- A cable harness, 22.8 mm thick, runs down through the hollow shoulder drive of a robot arm. This part keeps it off the rotating drive.
- Datum: the floor inside the arm, with depths measured down the joint's axis.
- The floor has a 34.2 mm hole and four M4 threads on a 50 mm circle.
- Hollow shaft: 46 mm bore, from 16 to 101 mm down, turning at up to 3,200 rpm.
- Belt pulley: 36 mm bore, from 99 to 126 mm down, same speed.
- Fixed motor plate: 36 mm hole, from 133 to 141 mm down. The harness must be covered as far as its underside.
- The part turns with the arm, 165° each way, and the harness twists and rubs inside it. Above the floor the harness bends away sideways.
- Dry, some grease nearby; 400 a year.

The pulley and plate bores of 36 mm set the outside, and the harness sets the inside. A tube of 34 mm with a 30 mm bore runs 1 mm clear all round and leaves the harness 3.6 mm a side. The wall is 2 mm.

I turn it from acetal, which is smooth against cable jackets and needs no lubricant. It is 141 mm long below its flange, so it ends level with the underside of the motor plate and covers every turning edge.

The flange is 60 mm across and 3 mm thick, with four 4.5 mm holes on the 50 mm circle. Through the flange the bore opens from 30 to 39 mm, so the harness bends over a slope where it leaves sideways. A 0.5 mm chamfer outside the lower end helps the tube find the pulley and the plate as it is lowered in.

The twisting harness would chafe on a square edge at the lower end of the bore, so that edge has a smooth 1 mm radius; beside the outside chamfer this leaves 0.5 mm of flat on the 2 mm wall.

The model, in CadQuery:

```python
"""Shoulder guard tube."""

import cadquery as cq

GUARD_D, GUARD_BORE, GUARD_L, GUARD_FLANGE, GUARD_SCREW_R = 34, 30, (141, 111), 60, 25  # lengths at shoulder and elbow: each ends in its motor plate's hole
GUARD_ROUND = 1  # radius of the bore's lower edge, on which the harness twists
CLEAR = {3: 3.4, 4: 4.5, 5: 5.5, 6: 6.6, 8: 9}


def guard_profile(length):
    """Outside and inside."""
    return ([(GUARD_FLANGE / 2, 3), (GUARD_FLANGE / 2, 0), (GUARD_D / 2, 0), (GUARD_D / 2, 0.5 - length), (GUARD_D / 2 - 0.5, -length)],
            [(GUARD_BORE / 2, -length), (GUARD_BORE / 2, 0), (GUARD_BORE / 2 + 4.5, 3)])


length = GUARD_L[0]

outside, inside = guard_profile(length)
tube = (
    cq.Workplane("XZ")
    .polyline(outside + inside)
    .close()
    .revolve(360, (0, 0), (0, 1))
    .faces("<Z")
    .edges(cq.selectors.RadiusNthSelector(0))
    .fillet(GUARD_ROUND)
)
screws = (
    cq.Workplane("XY")
    .polarArray(GUARD_SCREW_R, 45, 360, 4)
    .circle(CLEAR[4] / 2)
    .extrude(3)
)

result = tube.cut(screws)
```
